People must be able to strike a pipe crawler's stop switch from beside it, so the switch hangs partly outside the frame, and this part carries it. With x to the right and z up from the lance's axis, the front plate offers M5 threads at x −65, z 0 and −76, and ends at x −70 up to z −17, then widens, to x −82 at z 0; spacers 10 mm across hold the part 8 mm off it. The switch is 31 wide, 78 high and 16 deep, centred on x −85.5, z −41. Its M4 × 20 screws pass through it at 5 left and 32 up, and at 3 left and 34 down, from its centre. Allow for a blow of 100 N on its outer edge, in wet and grit. 12 a year.

The M4 screws have 4 mm left beyond the switch, so a 4 mm plate gives them a full diameter of thread with no tips sticking out behind. I laser-cut it from 6061-T6 and drill and tap the small holes in a jig.

It measures 48 × 94 mm, so it backs the whole switch and reaches past both M5 screws. The outer edge stands 6.5 mm beyond the switch, and takes a scrape first.

A 100 N blow acts 36 mm outside the line of the M5 screws: 3.6 N·m. Only the two spacers hold the plate, so its full width doesn't share this evenly, and I count on a strip just 10 mm wide, for a blow level with one screw. It is weakest at the groove named below, which leaves 3.4 mm, 30 mm in from the blow: 3 N·m on 10 × 3.4² / 6 = 19.3 mm³ gives about 156 MPa. 6061-T6 yields at 240 MPa or more, so it holds. The corners are rounded to 4 mm. The face also has a shallow groove at x −72, 2 wide and 0.6 deep. It does no work, needs a milling pass of its own and thins the plate where it bends most, so it must be left out before the plate is made.

CAD program (CadQuery, mm):

```python
"""Switch plate. x is the brief's x, and y is the brief's z; z runs forward from the plate's back, which faces the frame."""

import cadquery as cq

CLEAR = {2: 2.4, 3: 3.4, 4: 4.5, 5: 5.5, 6: 6.6, 8: 9.0, 10: 11.0}
SEAM_W = 2
SEAM_DEPTH = 0.6
SIDE_T = 4
SWITCH_PLATE = (48, 94)
SWITCH_PLATE_AT = (-83.5, -36)
SWITCH_PLATE_SCREWS = [(-65, 0), (-65, -76)]
SWITCH_SEAM_X = -72
SWITCH_AT = (-85.5, -41)
SWITCH_SCREWS = [(-5, 32), (-3, -34)]


def switch_seam():
    return (
        cq.Workplane("XY", origin=(SWITCH_SEAM_X, SWITCH_PLATE_AT[1], SIDE_T - SEAM_DEPTH))
        .rect(SEAM_W, SWITCH_PLATE[1] + 6)
        .extrude(SEAM_DEPTH)
    )


def make_switch_plate():
    front = cq.Workplane("XY", origin=(0, 0, SIDE_T))
    return (
        cq.Workplane("XY")
        .center(*SWITCH_PLATE_AT)
        .rect(*SWITCH_PLATE)
        .extrude(SIDE_T)
        .edges("|Z")
        .fillet(4)
        .cut(switch_seam())
        .copyWorkplane(front)
        .pushPoints(SWITCH_PLATE_SCREWS)
        .hole(CLEAR[5])
        .copyWorkplane(front)
        .pushPoints([(SWITCH_AT[0] + x, SWITCH_AT[1] + z) for x, z in SWITCH_SCREWS])
        .hole(4)
    )


result = make_switch_plate()
```
